For carrying, the sliding carriage of our bench instrument is pinned at mid-travel. The carriage has a sprung plunger; please design the fixed piece under the beam that receives its pin.

Measure from the beam's lower front edge at mid-length, y rearward and z up. The beam is steel, 15 mm deep, and can be tapped from below.

- The plunger's pin is 6 mm in diameter and points forward at x 0, z −16. Released, its tip reaches y 15; pulled, it withdraws to y 21, where the plunger's threaded body also ends.
- A rail block sweeps past behind the beam. Its lower front corner runs at y 18.4, z −2.
- The carriage's lower arm sweeps past at z −31.

The user finds the catch by sliding the carriage, without looking. The worst load is 100 N sideways at the pin. The instrument is used indoors and wiped with 70% ethanol. 300 a year.

The pin must enter far enough to hold, and everything else on the carriage must pass freely.

The rear face lies at y 20. The released pin then enters by 5 mm, and the pulled pin clears by 1 mm. Its hole is 6.6 mm, so 0.3 mm of play all round lets a pin that already rides on the rear face drop in as the carriage slides by. A pin released earlier reaches 5 mm deeper than that face and would strike a square end, so that sliding alone wouldn't find the hole. The block is therefore 40 mm wide, and its rear face slopes from y 20 at x ±5 to y 14 at both ends, about 22° to the travel. The released pin passes over the end by 1 mm and rides up from either side. At 100 N, the pin's full-diameter length of about 4.4 mm bears with under 4 MPa, so 6061 is ample. Anodising protects it from the wiping.

A square block would hit the rail block, because the catch reaches 5 mm behind the beam. A 45° bevel on that corner passes it with 1 mm to spare. The 24 mm height surrounds the pin's hole and leaves 7 mm above the carriage arm, of which the screw heads take 4.

Two M4 x 30 screws go up through the block and 6 mm into the beam. They stand 18 mm apart, which leaves 3.4 mm of metal between each and the pin's hole. The block is milled on end and faced to length; the two slopes are milled after that.

The model, in build123d:

```python
"""Lock catch. Under the beam. The lock's pin holds the carriage in mid-travel."""

from build123d import *

BEAM_Y = 110
BEAM_T = 15
BEAM_Z = 190
CROSS_H = 16
LOCK_Z = 174
LOCK_THREAD = 20
CATCH_H = 24
CATCH_HOLES = [(-9, BEAM_T / 2), (9, BEAM_T / 2)]
SADDLE_T = 10
SADDLE_Y = BEAM_Y + BEAM_T + CROSS_H
CLEARANCE = {3: 3.4, 4: 4.5, 5: 5.5, 6: 6.6}
UP = [0, 0, 1]
REAR = [0, 1, 0]
HANGING = (Align.CENTER, Align.CENTER, Align.MAX)


def outline(*corners):
    """A polygon; a third number rounds that corner."""
    Polygon(*[corner[:2] for corner in corners], align=None)
    for u, v, radius in (corner for corner in corners if len(corner) == 3):
        fillet(vertices().sort_by_distance((u, v, 0))[0], radius)


def on(way, level, points):
    """Places on the face that looks along `way`; the points give the other two coordinates."""
    k = [abs(c) for c in way].index(1)
    return [Plane((*p[:k], level, *p[k:]), z_dir=way).location for p in points]


def drill(places, *steps):
    with Locations(*places):
        for d, depth in steps:
            Cylinder(d / 2, depth, align=HANGING, mode=Mode.SUBTRACT)


rear = SADDLE_Y + SADDLE_T - LOCK_THREAD - 1 - BEAM_Y
with BuildPart() as part:
    with BuildSketch(Plane.YZ):
        outline((1, 0), (1, -CATCH_H, 1), (rear, -CATCH_H, 1), (rear, BEAM_T - rear), (BEAM_T, 0))
    extrude(amount=20, both=True)
    with BuildSketch():  # slopes from y 20 at x ±5 to y 14 at x ±20 lift a released pin to the hole
        outline((-25, 0), (25, 0), (25, rear - 8), (0, rear + 2), (-25, rear - 8))
    extrude(amount=CATCH_H + 1, both=True, mode=Mode.INTERSECT)
    drill(on(UP, 0, CATCH_HOLES), (CLEARANCE[4], CATCH_H))
    drill(on(REAR, rear, [(0, LOCK_Z - BEAM_Z)]), (CLEARANCE[6], rear))

result = part.part
```
